Front half of a track that leads 12 mm carrier tape under a placing nozzle at 9.6 m an hour; 40 a year. With x upstream from the seam to the next rail, y forward from the pockets' line and z down from the top, in mm, the tape lies at z 1.5, its edge at y 4.75 with 0.35 play, its pockets within y 2.5, and arrives vertically at x 262, bent no tighter than R30. A flush 1 mm lip covers y 3 to 13.5, screwed at y 10.5 every 52 from x 20 to 228; at y 17.5 the next rail laps 24 over this one above z 7.5 (screws x -6, -18; 3 mm dowel -12) and a post supports z 15 at x 198, with 1 mm width setting; a 24 x 6.5 x 4.9 shoe at x 146.5 needs 1 mm travel behind y 4.5. All screws are M3.

Tape rubs along this rail at 9.6 m an hour, so it is milled from stainless 420 and hardened. The groove's wall stands 5.1 mm from the pockets' line, which gives the 0.35 mm play. The rail starts at 3 mm, 0.5 mm clear of the pockets, and leaves a 2.1 mm ledge under the tape's edge.

A 30 mm bend is deeper than the 15 mm rail, so a horn hangs below it and completes the curve. It is as wide as the rail, and the groove's wall runs on round it, at least 0.5 mm high. At the seam, a 7.5 mm thick tongue slides under the next rail. It ends 0.4 mm short, so that the rails butt only at the top, where the tape runs. The post's screw hole is a slot of 3.4 x 4.4 mm for the width setting.

At a sharp inside corner the steel can crack when it is hardened. A horn only as wide as the ledge would leave such a corner along its front side, 31 mm long; at the rail's full width it has none, and a radius of 1 mm where it meets the rounded nose. The tongue's root at the seam has a radius of 1 mm too, and the floor of the shoe's pocket one of 0.5 mm all round. The corner between the groove's wall and the ledge stays sharp, as a 1 mm radius there would lift the tape's edge. In the nose this wall is up to 8 mm high, so each rail is checked for cracks along that corner after hardening. To clear them, the next rail's designer is asked for a 1 mm bevel on its lower edge at the seam, and the shoe's designer for a 0.5 mm bevel on its lower edges.

The shoe's pocket is 24.2 x 7.5 mm and 6 mm deep from the top. Its wall toward the tape, 1.5 mm thick, stops the shoe at 4.5 mm.

CAD program (CadQuery, mm):

```python
"""Front entry rail.

x runs upstream, with the seam at 22; y runs backward from the pockets' line,
so that this rail lies at negative y; z runs up from the rail's top.
"""

import math

import cadquery as cq

CLEAR = {3: 3.4, 4: 4.5, 5: 5.5, 6: 6.6, 8: 9, 10: 11}
COUNTERBORE = {3: 6, 4: 8, 5: 10, 6: 11, 8: 15, 10: 17}
TAPE_W = 12
HOLE_EDGE = 1.75
HOLE_ROW = 5.5
TAPE_BACK = HOLE_ROW + HOLE_EDGE  # from the pockets' line
TAPE_FRONT = TAPE_W - TAPE_BACK
TAPE_PLAY = 0.35
POST_X = 275
POST_W = 40
HEAD_BASE_X = POST_X - POST_W / 2
LIFT_Z = 57
LIFT_T = 23
ARM_W = 13
NOZZLE_X = HEAD_BASE_X - LIFT_Z - LIFT_T - ARM_W / 2
TRACK_SEAM = 22
TRACK_ENTRY = 281
LAP = 24
TRACK_HALF, TRACK_T, CHANNEL, LIP_EDGE, LIP_T, GROOVE = 22, 15, 3, 13.5, 1, 0.5
TAPE_FLOOR = -LIP_T - GROOVE
TAPE_BEND, TAPE_RISE_X, HORN_R = 30, 284, 7  # EIA-481 bends 12 mm tape no tighter than R30
LEDGE = 17.5
LIP_SCREW_Y = 10.5
TRACK_POSTS = (-175, -46, 220)
LAP_SCREWS = (4, 16)
TRACK_SINK = 5
TRACK_SETTING = 1
LAP_DOWEL_X = sum(LAP_SCREWS) / 2
LAP_DOWEL_D = 3
LAP_RELIEF = 0.4  # the entry rail's tongue ends short, so that the rails butt only where the tape runs
QUENCH_R = 1  # between nose and horn, and in both rails' inside corners at the lap; the edge that faces each of these needs a bevel to clear it
ENTRY_LIP_SCREWS = (42, 94, 146, 198, 250)
SHOE_L = 24
SHOE_W = 6.5
SHOE_T = 4.9
SHOE_R = 2.2
SHOE_PROUD = 0.25
SHOE_TRAVEL = 1
SHOE_PLAY = 0.1
SHOE_FLOOR_R = 0.5  # round the pocket's floor; the shoe's lower edges need a bevel to clear it
SHOE_Y = -TAPE_FRONT + SHOE_PROUD
SHOE_Z = -LIP_T - SHOE_PLAY - SHOE_T


def block(x0, x1, y0, y1, z0, z1):
    """A box between two values on each axis."""
    return cq.Workplane("XY", origin=(x0, y0, z0)).box(x1 - x0, y1 - y0, z1 - z0, centered=False)


groove_edge = TAPE_FRONT + TAPE_PLAY
tongue = TRACK_SEAM - LAP + LAP_RELIEF
nose = TRACK_ENTRY - TRACK_T / 2
bend_x, bend_z = TAPE_RISE_X - TAPE_BEND, TAPE_FLOOR - TAPE_BEND
DIAGONAL = math.sqrt(0.5)

# the nose is rounded beside the rising tape; the tongue laps under the next rail
rail = (
    cq.Workplane("XZ", origin=(0, -CHANNEL, 0))
    .moveTo(TRACK_SEAM, 0)
    .lineTo(nose, 0)
    .threePointArc((TRACK_ENTRY, -TRACK_T / 2), (nose, -TRACK_T))
    .lineTo(tongue, -TRACK_T)
    .lineTo(tongue, -TRACK_T / 2 - QUENCH_R)
    .lineTo(tongue + QUENCH_R, -TRACK_T / 2)
    .lineTo(TRACK_SEAM - QUENCH_R, -TRACK_T / 2)
    .threePointArc(
        (TRACK_SEAM - QUENCH_R + QUENCH_R * DIAGONAL, -TRACK_T / 2 + QUENCH_R - QUENCH_R * DIAGONAL),
        (TRACK_SEAM, -TRACK_T / 2 + QUENCH_R),
    )
    .close()
    .extrude(TRACK_HALF - CHANNEL)
)

# the lip's rebate and the groove for 12 mm tape
rail = rail.cut(block(tongue, TRACK_ENTRY, -LIP_EDGE, 0, -LIP_T, 0))
rail = rail.cut(block(tongue, TRACK_ENTRY, -groove_edge, 0, TAPE_FLOOR, 0))

# A horn completes the bend, and the groove's wall runs on round it. It is as
# wide as the rail, so that its front side leaves no sharp inside corner.
wall_bend = TAPE_BEND + GROOVE
horn = (
    cq.Workplane("XZ", origin=(0, -CHANNEL, 0))
    .moveTo(bend_x - HORN_R, -TRACK_T)
    .threePointArc(
        (bend_x - HORN_R + HORN_R * DIAGONAL, -TRACK_T - HORN_R + HORN_R * DIAGONAL),
        (bend_x, -TRACK_T - HORN_R),
    )
    .lineTo(bend_x, bend_z)
    .lineTo(bend_x + wall_bend, bend_z)
    .threePointArc(
        (bend_x + wall_bend * math.cos(math.pi / 8), bend_z + wall_bend * math.sin(math.pi / 8)),
        (bend_x + wall_bend * DIAGONAL, bend_z + wall_bend * DIAGONAL),
    )
    .lineTo(bend_x - HORN_R, bend_z + wall_bend * DIAGONAL)
    .close()
    .extrude(TRACK_HALF - CHANNEL)
)
tape_path = (
    cq.Workplane("XZ")
    .moveTo(TAPE_RISE_X, bend_z)
    .threePointArc(
        (bend_x + TAPE_BEND * DIAGONAL, bend_z + TAPE_BEND * DIAGONAL),
        (bend_x, TAPE_FLOOR),
    )
    .lineTo(bend_x, 0)
    .lineTo(bend_x + 2 * TAPE_BEND, 0)
    .lineTo(bend_x + 2 * TAPE_BEND, bend_z)
    .close()
    .extrude(groove_edge)
)
nose_foot = (
    nose + TRACK_T / 2 * DIAGONAL,
    -(CHANNEL + TRACK_HALF) / 2,
    -TRACK_T / 2 - TRACK_T / 2 * DIAGONAL,
)  # close to the corner between nose and horn
rail = (
    rail.union(horn)
    .edges(cq.NearestToPointSelector(nose_foot))
    .fillet(QUENCH_R)
    .cut(tape_path)
)

# Holes for the lap, the lip and the post. The post's is a slot: the rail is
# pushed by hand to trim the 12 mm track, then clamped.
rail = (
    rail.copyWorkplane(cq.Workplane("XY"))
    .pushPoints([(x, -LEDGE) for x in LAP_SCREWS])
    .circle(3 / 2)
    .cutBlind(-TRACK_T)
    .pushPoints([(LAP_DOWEL_X, -LEDGE)])
    .circle(LAP_DOWEL_D / 2)
    .cutBlind(-TRACK_T)
    .pushPoints([(x, -LIP_SCREW_Y) for x in ENTRY_LIP_SCREWS])
    .circle(3 / 2)
    .cutBlind(-8)
    .pushPoints([(TRACK_POSTS[2], -LEDGE)])
    .slot2D(CLEAR[3] + TRACK_SETTING, CLEAR[3], 90)
    .cutBlind(-TRACK_T)
    .pushPoints([(TRACK_POSTS[2], -LEDGE)])
    .slot2D(COUNTERBORE[3] + TRACK_SETTING, COUNTERBORE[3], 90)
    .cutBlind(-TRACK_SINK)
)

# the edge shoe's pocket
pocket = (
    cq.Workplane("XY", origin=(NOZZLE_X, SHOE_Y - (SHOE_W + SHOE_TRAVEL) / 2, 0))
    .rect(SHOE_L + 2 * SHOE_PLAY, SHOE_W + SHOE_TRAVEL)
    .extrude(SHOE_Z)
    .edges("|Z")
    .fillet(SHOE_R)
    .faces("<Z")
    .edges()
    .fillet(SHOE_FLOOR_R)
)

result = rail.cut(pocket)
```
